Four fixed-pitch rotors lift a 150 kg drone. Two turn clockwise seen from above; this is one of those.

- Diameter: 1,170 mm at most, for the gap between wing and tail.
- Thrust: up to 426 N in hover, 715 N for seconds.
- Motors: 35 N m continuous in front, 24 N m behind; 4,000 rpm at most.
- Motor face: 12 mm spigot, 19 mm of it full width; four M5 threads on a 40 mm circle. The screws are 45 mm long, pass a 3 mm clamp plate and washers, and need at least 5 mm of thread.
- The same rotor must suit front and rear motors.
- It stops and starts in flight, and stands still in cruise.
- Rain, sun and dust; must be balanced.
- 80 a year.

I use two blades, about 1,150 mm across, which can be parked in line with the flight. They are routed with the hub from one mahogany blank, on both sides, then sanded, painted, taped and, last of all, balanced: one gram of paint too much at 400 mm radius pulls 70 N at 4,000 rpm. At 80 a year that needs no mould.

Paint alone would not meet the need for rain and dust. The tips reach 240 m/s at 4,000 rpm, where drops and grit soon strip a wooden leading edge. So each blade gets polyurethane erosion tape, 0.3 mm thick and 25 mm wide, folded round its leading edge from 300 mm radius to the tip. A strip weighs about 2.5 g, and if one came off at 4,000 rpm, the other would pull with about 190 N. The tape is therefore checked before each flight; both strips are renewed together, and the rotor is balanced again.

The chord peaks at 108 mm at 190 mm radius and falls to 72 mm at 420 mm, where the blade stands at 11.5°. Between 125 and 190 mm it is steeper, at 16°, because it moves more slowly there. The hub is faced to 34 mm, which leaves 45 - 3 - 34 = 8 mm for washers and thread. Its bore is 12.2 mm, with four 5.5 mm screw holes.

Bending sets the thickness. At 300 mm radius and full thrust, about 280 N acts 150 mm further out: 42 N m on a 94 x 9.5 mm section, roughly 55 MPa. Centrifugal pull adds about 6. That is a large share of mahogany's strength, though only for seconds, so each design batch needs a proof spin.

The model, in CadQuery:

```python
"""Clockwise rotor. Its paint, and the erosion tape round its leading edges, are left out."""

import math
import cadquery as cq

CLEAR = {3: 3.4, 4: 4.5, 5: 5.5, 6: 6.6, 8: 9, 12: 12.5}
ROTOR_CIRCLE = 40
ROTOR_PILOT = 12
ROTOR_ROWS = [(0, 84, 54, 0, 0), (35, 78, 46, 2, 0), (75, 70, 25, 11, 0), (125, 96, 15, 16, 0), (190, 108, 12, 16, 0), (300, 94, 9.5, 14, 0), (420, 72, 7, 11.5, 0),
              (520, 50, 5, 10, 2), (560, 36, 4, 9, 5), (575, 22, 3.5, 9, 9)]
ROTOR_HUB = 34


def sin(a):
    return math.sin(math.radians(a))


def cos(a):
    return math.cos(math.radians(a))


def faired(rows, x):
    """The row at x, on curves that pass through the given rows and never overshoot them."""
    k = min(max(sum(r[0] <= x for r in rows) - 1, 0), len(rows) - 2)
    h = rows[k + 1][0] - rows[k][0]
    t, out = (x - rows[k][0]) / h, []
    for i in range(1, len(rows[0])):
        p, q, r = ((rows[j + 1][i] - rows[j][i]) / (rows[j + 1][0] - rows[j][0]) for j in (max(k - 1, 0), k, min(k + 1, len(rows) - 2)))
        m, n = (2 * a * b / (a + b) if a * b > 0 else 0 for a, b in ((p, q), (q, r)))
        a, b = rows[k][i], rows[k + 1][i]
        out.append(a + q * t * h if not 0 <= t <= 1 else (1 + 2 * t) * (1 - t) ** 2 * a + t * (1 - t) ** 2 * h * m + t * t * (3 - 2 * t) * b + t * t * (t - 1) * h * n)
    return out


def blade_section(rows, r, hand):
    """Points round the section at radius r (negative on the second blade), which turns from the hub's oval into an aerofoil."""
    chord, thick, angle, sweep = faired(rows, abs(r))
    foil, way, points = min(abs(r) / rows[3][0], 1), math.copysign(1, r) * hand, []
    foil = foil * foil * (3 - 2 * foil)
    for a in range(0, 360, 12):
        u = cos(a) * way
        v = sin(a) * (1 + 0.42 * foil * u) * (1 - 0.08 * foil) + 0.45 * foil * (sin(a) ** 2 - 0.5)
        u, v = u * chord / 2, v * thick / 2
        points.append(cq.Vector(r, way * (u * cos(angle) - v * sin(angle) - sweep), u * sin(angle) + v * cos(angle)))
    return points


def blades(rows, hand):
    """Two blades along x as one smooth body; hand 1 thrusts to +z when it turns anticlockwise."""
    radii = [rows[-1][0] * (k / 18 - 0.11 * math.sin(k / 9 * math.pi)) for k in range(-18, 19)]
    wires = []
    for points in (blade_section(rows, r, hand) for r in radii):
        front, back = (points[1] - points[-1]) * 0.5, (points[16] - points[14]) * 0.5
        halves = ((points[:16], (front, back)), (points[15:] + points[:1], (back, front)))
        wires.append(cq.Wire.assembleEdges([cq.Edge.makeSpline(half, tangents=ways, parameters=list(range(16)), scale=False) for half, ways in halves]))
    return cq.Solid.makeLoft(wires)


hand = -1
hub = ROTOR_HUB

# flats above and below the hub
flats = cq.Workplane("XY").pushPoints([(0, 0, 0.75 * hub), (0, 0, -0.75 * hub)]).box(200, 200, hub / 2)

result = (
    cq.Workplane(obj=blades(ROTOR_ROWS, hand))
    .cut(flats)
    .copyWorkplane(cq.Workplane("XY", origin=(0, 0, hub / 2)))
    .polarArray(ROTOR_CIRCLE / 2, 45, 360, 4)
    .hole(CLEAR[5])
    .pushPoints([(0, 0)])
    .hole(ROTOR_PILOT + 0.2)
)
```
